This is the face on which a user reads 1, 0 and 2 round a switch lever. It is handled and looked at daily, so it should look like metal and stay flat.

It drops into a square recess, 60.8 mm wide with 3.4 mm corner radii. Heights are from the recess floor. Two sprung catches, centred on the left and right walls, are 10 mm long, reach 0.5 mm inward and have their undersides at 0.7 mm. A slot in the floor, 31.7 mm long and centred like the catch, runs along the foot of the left wall, 28.8 to 30.5 mm from centre, and a screwdriver must be able to get into it to prise the plate out. A 6 mm square shaft turns through the centre. The lever's skirt, 35 mm across, turns 1.4 mm above the floor on a 5 mm panel, the thickest, and 5.4 mm above it on a 1 mm panel, the thinnest. The lever points straight up at 0, 45° to the left at 1 and 45° to the right at 2. 50,000 a year.

Brushed aluminium strip, 0.6 mm thick, gives the metal face and leaves 0.1 mm under the catches. The plate is pierced, embossed and blanked in a press, then anodised clear, printed and sealed.

At 60.6 mm square it has 0.1 mm of play on each side and still lies 0.4 mm under each catch when centred. Its corners follow the recess at 3.4 mm.

The centre hole is 11 mm, since the shaft's diagonal is 8.5. Round it the sheet is raised by 0.6 mm over a 23 mm circle, which stiffens it where it is pierced. The top of the raised part is at 1.2 mm, 0.2 below the lever's skirt on the thickest panel.

A notch 4 mm wide and 1.2 deep in the left edge lets a screwdriver down into the slot. It is centred 10 mm below the middle, so it clears the end of the catch by 3 mm.

Without figures a user can't tell off from on, so 1, 0 and 2 are printed where the lever points: 0 straight up, 1 at 45° to the left and 2 at 45° to the right. They stand upright, 5 mm high and centred 24 mm from the middle, which keeps them more than 3 mm outside the skirt. They are printed in black into the anodised layer before it is sealed, so that daily handling doesn't rub them off.

The model, in build123d:

```python
"""Legend plate."""
# Printed, so not modelled: 1, 0 and 2, upright with the notch at the lower left, 5 high,
# centred 24 from the middle at 45 degrees left, straight up and 45 degrees right

from build123d import *

PLATE = 64
PLATE_CORNER = 5
RIM = 1.6
LEGEND = PLATE - 2 * RIM - 0.2
LEGEND_T = 0.6
RING_D = 23
RING_H = 0.6
LEGEND_HOLE = 11
PRY_Y = -10
PRY_W = 4
PRY_D = 1.2
UP, DOWN = ((Align.CENTER, Align.CENTER, end) for end in (Align.MIN, Align.MAX))
CUT = Mode.SUBTRACT


def mirrored(*quarter):
    """The corners (x, y, radius) of an outline with two axes of symmetry, from those of its first quadrant."""
    half = [*quarter, *((-x, y, r) for x, y, r in reversed(quarter))]
    return half + [(-x, -y, r) for x, y, r in half]


LEGEND_OUTLINE = mirrored((LEGEND / 2, LEGEND / 2, PLATE_CORNER - RIM))
LEGEND_OUTLINE[2:2] = [(depth - LEGEND / 2, PRY_Y + side * PRY_W / 2, 0.5)  # notch for a screwdriver, beside a catch
                       for depth, side in ((0, 1), (PRY_D, 1), (PRY_D, -1), (0, -1))]


def blank(corners):
    with BuildSketch(mode=Mode.PRIVATE) as s:
        with BuildLine():
            FilletPolyline([c[:2] for c in corners], radius=[c[2] for c in corners], close=True)
        make_face()
    return s.sketch


def holes(spots, d, z0, z1):
    with Locations([(x, y, z0) for x, y in spots]):
        Cylinder(d / 2, z1 - z0, align=UP, mode=CUT)


with BuildPart() as p:
    with BuildSketch():
        add(blank(LEGEND_OUTLINE))
    extrude(amount=LEGEND_T)
    for z, mode in ((LEGEND_T, Mode.ADD), (0, CUT)):  # raised ring under the handle
        with Locations((0, 0, z)):
            Cone(RING_D / 2 + RING_H, RING_D / 2, RING_H, align=UP, mode=mode)
    holes([(0, 0)], LEGEND_HOLE, 0, LEGEND_T + RING_H)

result = p.part
```
